Driving pulley for the belt of a laboratory mixer. Heights are in mm from the motor's front face.
- Motor: 30 W at 4,000 rpm. Its 8 mm shaft ends at 22, with a flat 3.5 from the axis over the last 15.
- Belt: round polyurethane, 4 thick, 405 long, with its middle at height 10.5. It runs stretched by 5 to 8%, and there is no tensioner.
- Driven wheel: 89 away, 100 across its rim, with the belt's middle on a 96 mm circle. It must reach 2,500 rpm with some margin.
- Screw heads round the shaft reach up to 5.2; a cover lies at 28.5.
- The pulley must come off the shaft for a change of motor.
- 600 a year.

The speed sets the diameter. With the belt's middle on a 64 mm circle, the wheel turns at 4,000 x 64 / 96 = 2,667 rpm; a 60 mm circle would give 2,500 with nothing spare. The belt's path is then 432 mm, a stretch of 7%.

The groove is 4 mm wide and 4 mm deep with a round bottom, so the belt lies wholly inside the 68 mm rim. The rim passes the driven wheel with 89 - 50 - 34 = 5 mm of air.

The disc is 7 mm thick and starts at height 7, which clears the screw heads by 1.8 mm. An 18 mm hub rises above it to the shaft's end. Its M4 set screw bears on the flat, 4 mm above the disc, so a key reaches it over the disc. The torque is small: 30 W / 419 rad/s = 0.07 N m.

It is turned from 6061 aluminium, with groove and bore in one chucking so that the belt runs true.

CAD program (CadQuery, mm):

```python
"""Motor pulley. z = 0 is the disc's underside, 7 mm above the motor's front face."""

import cadquery as cq

BELT_D = 4
PULLEY_D, PULLEY_T, HUB_D, PULLEY_L, SET_SCREW_Z = 68, 7, 18, 15, 11  # 1.5 to 1
SHAFT_D = 8


def belt_groove(d):
    """Round groove, as deep as the belt is thick, in a rim of diameter d."""
    return (
        cq.Workplane("XZ")
        .moveTo(d / 2, 0)
        .slot2D(2 * BELT_D, BELT_D)
        .revolve(360, (0, 0, 0), (0, 1, 0))
    )


groove = belt_groove(PULLEY_D)
hub = cq.Workplane("XY").circle(HUB_D / 2).extrude(PULLEY_L)
set_screw = (
    cq.Workplane("YZ", origin=(0, 0, SET_SCREW_Z))
    .circle(2)
    .extrude(HUB_D / 2)
)
pulley = (
    cq.Workplane("XY")
    .circle(PULLEY_D / 2)
    .extrude(PULLEY_T)
    .union(hub)
    .faces(">Z")
    .workplane()
    .hole(SHAFT_D)
    .cut(groove.translate((0, 0, PULLEY_T / 2)))
    .cut(set_screw)
)

result = pulley
```
